- Ends the swing of a robot arm about its upright axis, and moves along so that the arm can pass half a turn both ways.
- Datum: the floor of a track in the iron base, 14 mm deep. The stop slides in it, ±111 mm from the middle.
- A 12 mm cover plate lies over it, underside 118 mm above the datum, with a slot along the same path.
- Track and slot can be cut to suit the stop, up to 60 mm wide.
- A lug with rubber buffers pushes it sideways, 67 mm above the datum.
- Load: 40 kN at the drive's peak, without lasting bend. In a runaway at full speed it must absorb about 8 kJ and stay captive; it is then replaced.
- Needed: 2,000 a year, plus spares.

This piece is meant to be sacrificed, so it is a plain turned pin of soft, tough S355 that costs little to replace. A hardened pin could snap instead of bending.

It is 45 mm across. Held in track and cover about 117 mm apart and pushed near the middle, it sees some 1,170 N m at 40 kN, or 130 MPa. That is well below yield, so normal contact leaves it straight. In a runaway it should bend about 30 mm at roughly 300 kN and so take the 8 kJ, an estimate still to be tested.

At the top it steps down to a 36 mm neck. The shoulder lies 0.4 mm under the cover, so the pin can't climb out of its track. The neck passes through the 12 mm plate with almost 8 mm to spare, because a bent pin gets shorter and must stay in the slot. Both ends are chamfered by 1 mm.

The model, in build123d:

```python
"""Trailing stop. Origin under its foot. The lug of A1 pushes it to either end of its track, so A1 passes half a turn both ways.
It is of soft, tough steel: it stands the drive's peak, and at top speed with the rated load it bends between track and cover, takes the 8 kJ at about 300 kN over 30 mm, and is renewed."""

import math
from dataclasses import dataclass
from build123d import *

PITCH = {3: 0.5, 4: 0.7, 5: 0.8, 6: 1, 8: 1.25, 10: 1.5, 12: 1.75, 16: 2, 20: 2.5}
CLEAR = {3: 3.4, 4: 4.5, 5: 5.5, 6: 6.6, 8: 9, 10: 11, 12: 13.5, 16: 17.5, 24: 25}
CUT = Mode.SUBTRACT
CENTRE = ((0, 0),)


def rounded(points):
    """The corners of a polygon as (start, middle, end, centre); a point's third number is its radius, a sharp corner has no centre."""
    out = []
    for a, b, c in zip([points[-1], *points], points, [*points[1:], points[0]]):
        tip = Vector(*b[:2])
        if len(b) == 2:
            out.append((tip, tip, tip, None))
            continue
        back, on = ((Vector(*p[:2]) - tip).normalized() for p in (a, c))
        half, inward = math.radians(back.get_angle(on)) / 2, (back + on).normalized()
        centre, leg = tip + inward * (b[2] / math.sin(half)), b[2] / math.tan(half)
        out.append((tip + back * leg, centre - inward * b[2], tip + on * leg, centre))
    return out


def winding(points):
    return math.copysign(1, sum(a[0] * b[1] - a[1] * b[0] for a, b in zip(points, [*points[1:], points[0]])))


def outline(plane, points):
    """The sketch of a polygon with rounded corners."""
    turns = rounded(points[::int(winding(points))])
    with BuildSketch(plane, mode=Mode.PRIVATE) as sketch:
        with BuildLine():
            for (start, middle, end, centre), following in zip(turns, [*turns[1:], turns[0]]):
                if centre is not None:
                    ThreePointArc(start, middle, end)
                if (following[0] - end).length > 1e-5:
                    Line(end, following[0])
        make_face()
    return sketch.sketch


def turned(points, plane=Plane.XY, mode=Mode.ADD):
    """Revolves (radius, height) about the plane's z."""
    revolve(outline(Plane(plane.origin, plane.x_dir, -plane.y_dir), points), Axis(plane.origin, plane.z_dir), mode=mode)


def rods(d, z0, z1, spots=CENTRE, plane=Plane.XY, mode=Mode.ADD):
    with Locations(*[plane.location * Pos(x, y, (z0 + z1) / 2) for x, y in spots]):
        Cylinder(d / 2, abs(z1 - z0), mode=mode)


@dataclass
class Holes:
    """Drilled holes; with a pitch, d is the thread's, which is tapped so deep."""
    name: str
    plane: Plane
    spots: tuple
    d: float
    depth: float
    pitch: float = 0
    tapped: float = 0
    reamed: bool = False
    top: float = 0

    def cut(self):
        r, core = self.d / 2, (self.d - self.pitch) / 2
        step = [(r, -self.tapped), (core, -self.tapped)] if self.pitch else []
        hole = Solid.revolve(outline(Plane.XZ, [(0, self.top), (r, self.top), *step, (core, -self.depth), (0, -self.depth)]).face(), 360, Axis.Z)
        add([place * hole for place in self.places()], mode=CUT)

    def places(self, frame=Location(), up=0):
        return [frame * self.plane.location * Pos(x, y, up) for x, y in self.spots]

    def threads(self):
        return [{"male": False, "d": self.d, "pitch": self.pitch, "from": a.position, "to": b.position} for a, b in zip(self.places(), self.places(up=-self.tapped))]


def tapped(name, plane, spots, d, engaged, pitch=None, spare=2):
    """Tapped holes for a thread that goes in by engaged; tap and drill each go spare pitches further."""
    pitch = pitch or PITCH[d]
    deep = math.ceil(engaged + spare * pitch)
    return Holes(name, plane, spots, d, math.ceil(deep + spare * pitch), pitch, deep)


@dataclass
class Screws:
    """A pattern of ISO 4762 screws; plane is the tapped face, grip what they clamp on it."""
    plane: Plane
    spots: tuple
    d: int
    length: int
    grip: float

    def tapped(self, name, through=0):
        return tapped(name, self.plane, self.spots, self.d, through or self.length - self.grip)

    def blind(self, name):
        """The shortest holes, for a wall that holds oil."""
        return tapped(name, self.plane, self.spots, self.d, self.length - self.grip, spare=1.6)

    def places(self, frame=Location()):
        return [frame * self.plane.location * Pos(x, y, self.grip) for x, y in self.spots]

    def seen_from(self, plane):
        return tuple(tuple(plane.to_local_coords(place.position))[:2] for place in self.places())

    def clear(self, name, plane, depth=None):
        return Holes(name, plane, self.seen_from(plane), CLEAR[self.d], (depth or self.grip) + 1)


@dataclass
class Turning:
    """A turned shape from z = start: outside and bore are steps of (diameter, z at its end); grooves and, in the bore, recesses (root diameter, from, to);
    threads (d, pitch, tip, end)."""
    start: float
    outside: list
    bore: list = ()
    grooves: list = ()
    threads: list = ()
    lead: float = 0.5
    recesses: list = ()

    def side(self, way):
        """The (radius, z) corners of the outside (1) or the bore (-1), every sharp edge chamfered."""
        steps, z0, points = self.outside if way > 0 else self.bore, self.start, []
        for k, (d, z1) in enumerate(steps):
            rises = [way * (d - steps[j][0]) / 2 if 0 <= j < len(steps) else math.inf for j in (k - 1, k + 1)]
            tips = {z: lead for size, pitch, tip, end in self.threads if size == d for z, lead in ((tip, 0.75 * pitch * (way > 0)), (end, 0))}
            first, last = ((max(rise, 0) if rise < 1.3 * tips.get(z, self.lead) else tips.get(z, self.lead)) * bool(d) for z, rise in zip((z0, z1), rises))
            points += [(d / 2 - way * first, z0), (d / 2, z0 + first), (d / 2, z1 - last), (d / 2 - way * last, z1)]
            z0 = z1
        return list(dict.fromkeys((round(r, 4), round(z, 4)) for r, z in points)) or [(0, self.start), (0, self.end)]

    @property
    def end(self):
        return self.outside[-1][1]

    def turn(self):
        turned(self.side(1) + self.side(-1)[::-1])
        for d, z0, z1 in self.grooves:
            sleeve(2 * d, d, z0, z1, mode=CUT)
        for d, z0, z1 in self.recesses:
            rods(d, z0, z1, mode=CUT)

    def listed(self):
        return [{"male": any(d == size for size, _ in self.outside), "d": d, "pitch": pitch, "from": [0, 0, tip], "to": [0, 0, end]} for d, pitch, tip, end in self.threads]


def sleeve(d, bore, z0, z1, plane=Plane.XY, mode=Mode.ADD):
    turned([(bore / 2, z0), (d / 2, z0), (d / 2, z1), (bore / 2, z1)], plane, mode)


TOWER_BACK = -368
TOWER_WALL = -332
TOWER_TOP = 308
TOWER_FLOOR = 204
STOP_D = 45
STOP_NECK = 36
STOP_SUNK = 14
STOP_PLAY = 0.4
TOWER_SCREWS = Screws(Plane(((TOWER_BACK + TOWER_WALL) / 2 + 3, 0, TOWER_TOP)), tuple((0, 42 * k) for k in range(-3, 4)), 12, 35, 12)
STOP_HIGH = TOWER_TOP - TOWER_FLOOR + STOP_SUNK - STOP_PLAY
TRAILING_STOP = Turning(0, [(STOP_D, STOP_HIGH), (STOP_NECK, STOP_HIGH + TOWER_SCREWS.grip + 8)], lead=1)


def up(z):
    return Pos(0, 0, z)


with BuildPart() as stop:
    TRAILING_STOP.turn()

result = stop.part
```
